A bicycle light's 30 mm anodised tube snaps down into an open cradle of glass-filled nylon. Design the soft layer between them. It must stop the tube from sliding, rolling and rattling at 14.5 N jolts, yet not drag on it during the snap.

From the cradle's centreline: the bore has a radius of 17 mm, opening 0.6° towards both ends, and runs up to 6 mm above the centre. Over it stand round nylon lips, 12.8 mm out on each side and 8.3 mm up, which push the tube down. Seen from the side the cradle is 28.9 mm long at its foot and narrows to 26.5 mm at the arm tips. When the tube is home, each arm should stay sprung by about 0.6 mm. A screwdriver must reach an M4 screw, with a 9 mm washer, below the bore. Rain and sun; 30,000 pieces a year.

A thermoplastic elastomer of a grade that bonds to nylon is moulded straight onto the cradle, so no glue or loose sleeve is needed.

The lower bore has a radius of 14.3 mm and sits 0.5 mm below the centreline. The tube, 15 mm in radius, cannot reach its bottom; it wedges between the flanks just below the axis and keeps the arms sprung. The floor is 2.2 mm thick.

Higher up, the liner is cut back by a 15 mm radius centred 3 mm above the axis. There it lies behind the lips, so the tube slides in on hard nylon instead of dragging on rubber.

The liner stops at the step 6 mm up and stays 1 mm inside the cradle's side edges. An 11 mm hole lets the screw, its washer and the driver through. When wet, the grip along the tube is an estimated 11 N, 3.5 N short of the 14.5 N asked. So each flank has a rib 4 mm wide and 0.8 mm high at mid-length, where the mould's two cores meet. It rises from the flank just below the axis, reaches its full height 5 mm below it and runs down to the screw's hole.

The tube's designer is asked for a turned groove to take the ribs, 4.2 mm wide and 0.8 mm deep, centred 12 mm behind the front end of the 30 mm diameter. It leaves 1.2 mm of the tube's 2 mm wall. The ribs then carry the missing 3.5 N, wet or dry: on about 13 mm² of rib side that is 0.27 N/mm², little for a soft elastomer. A tube without the groove would not seat, so the two parts go together. A tube set down beside its place stands high on the ribs until a push along it drops it in.

The part in FreeCAD (millimetres):

```python
"""Liner."""

from math import radians, tan

import FreeCAD as App
import Part
from FreeCAD import Vector

TORCH_Z = 46.5
LEAST_DRAFT = 0.6
PLAY = 0.2
BODY_D = 30
BASE_D = 28.5
BASE_TOP = 22.3
CRADLE_IN = 17
ARM_TOP, ARM_L = 10, 26.5
LINER_TOP, LINER_INSET = 6, 1
LINER_R, LINER_DROP = 14.3, 0.5  # as moulded: the tube springs each arm by 0.6 and rests 1 higher, under the lips
LINER_RISE = 3  # above the axis the liner lies behind the lips, so that the tube cams on nylon
ACCESS_D = 11
RIB_W, RIB_H = 4, 0.8  # stops the tube from sliding, in a groove 4.2 wide and 0.8 deep round the tube


def side_face(points, x=0):
    """A face parallel to the YZ plane, from its (y, z) corners."""
    corners = [Vector(x, y, z) for y, z in points]
    return Part.Face(Part.makePolygon(corners + corners[:1]))


def arm_outline(inset):
    """The cradle seen from the side."""
    root, tip, foot = BASE_D / 2 + PLAY - inset, ARM_L / 2 - inset, BASE_TOP - TORCH_Z
    points = [(-root, foot), (root, foot), (tip, ARM_TOP - 0.2), (0, ARM_TOP), (-tip, ARM_TOP - 0.2)]
    return side_face(points, -BASE_D).extrude(Vector(2 * BASE_D, 0, 0))


def waisted(r):
    """A bore along Y, with draft toward both ends."""
    end_r = r + BODY_D * tan(radians(LEAST_DRAFT))
    profile = side_face([(-BODY_D, 0), (-BODY_D, end_r), (0, r), (BODY_D, end_r), (BODY_D, 0)])
    return profile.revolve(Vector(0, 0, 0), Vector(0, 1, 0), 360)


# the top edges rise toward both ends
end_top = LINER_TOP + 0.02 * BODY_D
below_top = side_face(
    [(-BODY_D, -BODY_D), (BODY_D, -BODY_D), (BODY_D, end_top), (0, LINER_TOP), (-BODY_D, end_top)],
    -BODY_D,
).extrude(Vector(2 * BODY_D, 0, 0))

# the lower bore leaves a rib at mid-length, where the mould's two cores meet
rib_gap = Part.makeBox(2 * BODY_D, RIB_W, 2 * BODY_D, Vector(-BODY_D, -RIB_W / 2, -BODY_D))
beside_rib = waisted(LINER_R).cut(rib_gap)

result = waisted(CRADLE_IN).common(below_top)
result = result.cut(waisted(LINER_R - RIB_H).translated(Vector(0, 0, -LINER_DROP)))
result = result.cut(beside_rib.translated(Vector(0, 0, -LINER_DROP)))
result = result.cut(waisted(BODY_D / 2).translated(Vector(0, 0, LINER_RISE)))
result = result.common(arm_outline(LINER_INSET))
result = result.cut(Part.makeCylinder(ACCESS_D / 2, BODY_D, Vector(0, 0, -BODY_D)))

Part.show(result)
```
